An operator's screen and keyboard hang on a jointed arm beside a machine. This part is the upright that carries the arm and lets it swing. Heights are from its lower end.

- Foot: an aluminium socket, bored 76 mm, holds it from 0 to 85 mm. It stands on a ledge with a 66 mm opening. Two M10 set screws press on it at 37 and 67 mm.
- Arm: an aluminium casing, also bored 76 mm, surrounds it from 774 mm upward and turns on it. The casing rests on a plastic washer, 62 to 75.7 mm across, whose underside is at 865 mm.
- Swing: 70°, limited by a screw in the casing at 827 mm. Its plain 12 mm point reaches inward.
- Load: about 330 N down and 350 N m of bending, with the arm stretched and hands resting on a tray 1.42 m out. The tray should feel steady.
- A 10 mm cable bundle runs up the inside.
- Ten a year, for indoor use.

What the operator notices is sag at the tray, so stiffness comes before strength. I chose steel tube, 76.2 mm outside with a 4.8 mm wall. Over the 689 mm between foot and casing, 350 N m bends it by 0.0017 rad, which lowers the tray 2.4 mm. The same tube in aluminium would let it drop about 7 mm. Stress where the tube leaves the foot is only 350 N m / 17.6 cm³ = 20 MPa.

The tube is 865 mm long. Both ends are turned to 75.94 mm, for 86 and 92 mm, which leaves 0.06 mm of play in the 76 mm bores. Over the 91 mm inside the casing, this play adds about 1 mm at the tray. The length between stays at stock size.

A slot 13 mm high, cut through the wall at 827 mm, takes the 12 mm point. Its end centres lie 68.5° apart, and the point's clearance makes up the 70°.

The 66.6 mm bore leaves the cables ample room.

The part in OpenSCAD (millimetres):

```openscad
// Column.

$fn = 192;

POST_WALL = 4.8;
DOG_D = 12;
COLUMN_D = 76.2;
COLUMN_SEAT = 76;
COLUMN_Z0 = 218;
COLUMN_Z1 = 1083;
COLUMN_FOOT_TOP = 303;
PLAY = 0.06;
STOP_SLOT = 13;
SHOULDER_Z0 = 992;
SHOULDER_STOP_Z = 1045;
COLUMN_JOURNALS = [
    [0, COLUMN_FOOT_TOP + 1 - COLUMN_Z0],
    [SHOULDER_Z0 - 1 - COLUMN_Z0, COLUMN_Z1 - COLUMN_Z0]
];
SHOULDER_RANGE = [-40, 30];

// Revolves (diameter, z) points about z.
module turned(profile, arc = 360) {
    rotate_extrude(angle = arc)
        polygon([for (p = profile) [p[0] / 2, p[1]]]);
}

// A slot round a tube's wall, with round ends at the two angles.
module arc_slot(d, z, width, angles) {
    rotate([0, 0, angles[0]])
        turned([
            [d / 2, z - width / 2],
            [d + 2, z - width / 2],
            [d + 2, z + width / 2],
            [d / 2, z + width / 2]
        ], angles[1] - angles[0]);
    for (angle = angles)
        rotate([0, 0, angle])
            translate([d / 4, 0, z])
                rotate([0, 90, 0])
                    cylinder(d = width, h = d / 4 + 1);
}

// The ends of the slot in a tube of diameter d in which a dog point swings.
function stop_angles(swing, d) =
    let (spare = (STOP_SLOT - DOG_D) / d * 180 / PI)
    [swing[0] + spare, swing[1] - spare];

module column() {
    bore = COLUMN_D - 2 * POST_WALL;
    journal = COLUMN_SEAT - PLAY;
    foot = COLUMN_JOURNALS[0];
    shoulder = COLUMN_JOURNALS[1];

    difference() {
        turned([
            [bore, foot[0]],
            [journal, foot[0]],
            [journal, foot[1]],
            [COLUMN_D, foot[1]],
            [COLUMN_D, shoulder[0]],
            [journal, shoulder[0]],
            [journal, shoulder[1]],
            [bore, shoulder[1]]
        ]);
        arc_slot(COLUMN_D, SHOULDER_STOP_Z - COLUMN_Z0, STOP_SLOT,
                 stop_angles(SHOULDER_RANGE, COLUMN_SEAT));
    }
}

column();
```
